Eight of these arms in each delivery robot, 16,000 a year, swing its door leaves through 100 degrees. Each sits on a shaft end 10 mm across with a flat 4.3 mm from the axis, facing along the arm. At 99 mm from the shaft it carries an acetal bush, 8 mm outside, with a shank 3 mm long and a flange of 11. Arms are used at the top and bottom of right and left doors. An inductive switch looks at the arm's face 35 mm along and 9 mm to one side, or to the other at the far end of the swing. A 10 mm rubber buffer, centred 38 mm along and 15 mm to the side, stops it there. The drive slips at 2 N m, and the leaf hangs on the tip with 10 N.

The switches are inductive, so the arm should be steel, and S235 also welds well to the shaft. At this volume a piercing and blanking die pays, and the arm stays a flat plate 3 mm thick, which matches the bush's shank.

It tapers from 23 mm wide at the shaft to 15 at the tip, because bending is greatest at the shaft. The leaf's 10 N at 99 mm gives 990 N mm / 20 mm³ = 50 MPa beside the shaft hole. The full 2 N m in the arm's plane adds only about 8 MPa.

At 35 mm along, the edge lies 10.2 mm from the middle line, just past the switch's centre, so the switch trips shortly before the swing ends. The flank there also meets the buffer.

The shaft hole is 10.15 mm with a flat 4.38 mm from the axis, which sets the angle only roughly: even a centred arm can turn 1.8 degrees each way, or 3 mm at the tip. So a jig with a pin through the bush holes of both arms on a shaft must hold them in line while they are welded. The outline is symmetrical about its length, so the same arm fits top, bottom, right and left.

The part in OpenSCAD (millimetres):

```openscad
// Door crank.

$fn = 96;

plate_t = 3.04;
crank_pivot = [175, -126];
crank_pin = [76, -128];
crank_l = norm(crank_pivot - crank_pin);
link_bore = 8;
shaft_seat = 10;
shaft_flat = 4.3;
crank_w = 24;

root = crank_w / 2;
root_r = root - 1;
tip = 7.5;                 // half width at the link end, and reach past the link bore
tip_r = 7;
taper = atan((root - tip) / (crank_l + tip + root));

// Height of the centre of a corner arc of radius r at x, tangent to the tapered edge
function corner_y(x, r) = root - (x + root) * tan(taper) - r / cos(taper);

module corners(x, r) {
    for (side = [-1, 1])
        translate([x, side * corner_y(x, r)])
            circle(r);
}

module outline() {
    hull() {
        corners(-root + root_r, root_r);
        corners(crank_l + tip - tip_r, tip_r);
    }
}

module shaft_hole() {
    difference() {
        circle(d = shaft_seat + 0.15);
        translate([shaft_flat + 0.08, -10])
            square([10, 20]);
    }
}

linear_extrude(plate_t)
    difference() {
        outline();
        shaft_hole();
        translate([crank_l, 0])
            circle(d = link_bore);
    }
```
